Two vacuum channels pass from an air block up into a gripper's base, and one gasket must seal both from the outside and from each other. The datum is the block's centre.

The block's top has a seat 1.2 mm deep, 19.5 x 30 mm with R6 corners, centred at (-3.75, 0). Two ducts 4 mm wide are sunk in its floor: one from (0, 0) to (-7.5, 9), the other from (-7.5, -2.7) to (-7.5, -9). The first starts at a 5.5 mm well. The base above is flat, with 4.2 mm openings at (-7.5, ±9). Around the seat, metal rests on metal.

Vacuum reaches 80 kPa in one channel while the other is at air pressure. Room temperature is 0 to 40 °C. 600 are needed each year.

Two channels so close together would need two odd-shaped O-ring grooves. One flat piece with two windows does the same job. It is laser-cut from 1.5 mm nitrile sheet and squeezed by 20% when the metal faces close on its 1.2 mm seat.

The outline is 0.4 mm smaller than the seat all round, so it drops in and has space to spread. The windows are 5.5 mm wide, which matches the well and keeps rubber 0.75 mm back from the edges of the 4 mm ducts.

The narrowest web between the windows is 2.0 mm. It carries the pressure difference of 80 kPa, pressed between two metal faces. Outside the windows the rim is 2.85 mm wide round both upper openings.

The outline is symmetrical and the windows are not, so the piece also drops in the wrong way. Turned half round, it shuts both openings; turned over end for end, it joins the two channels. Before the base closes the seat, both ducts must be seen to lie open over their whole length.

The part in build123d (millimetres):

```python
"""Port gasket."""

from build123d import *

CROSS_SHIFT = 2.7
RISER_X = -7.5
RISER_Y = 9
DUCT_W = 4
GASKET_T = 1.5
PORT_GASKET_RIM, PORT_WINDOW_W, GASKET_PLAY = 6, 5.5, 0.4
UP = (0, 0, 1)
SIDES = (1, -1)  # one channel's opening in the base lies at +y, the other's at -y
RISERS = [(RISER_X, s * RISER_Y) for s in SIDES]
DUCT_STARTS = [(0, 0), (RISER_X, -CROSS_SHIFT)]


def port_gasket_outline(inset=0):
    with BuildSketch() as outline:
        with Locations((RISER_X / 2, 0)):
            rim = PORT_GASKET_RIM - inset
            RectangleRounded(2 * rim - RISER_X, 2 * RISER_Y + 2 * rim, rim)
    return outline.sketch


def duct_outlines(width=DUCT_W):
    """The two ducts in the block's top, each leading to its opening in the base; drawn wider, they are the gasket's windows."""
    with BuildSketch() as ducts:
        for start, riser in zip(DUCT_STARTS, RISERS):
            SlotCenterPoint((Vector(start) + Vector(riser)) / 2, riser, width)
    return ducts.sketch


with BuildPart() as gasket:
    extrude(port_gasket_outline(GASKET_PLAY), GASKET_T)
    extrude(duct_outlines(PORT_WINDOW_W), GASKET_T, UP, mode=Mode.SUBTRACT)

result = gasket.part
```
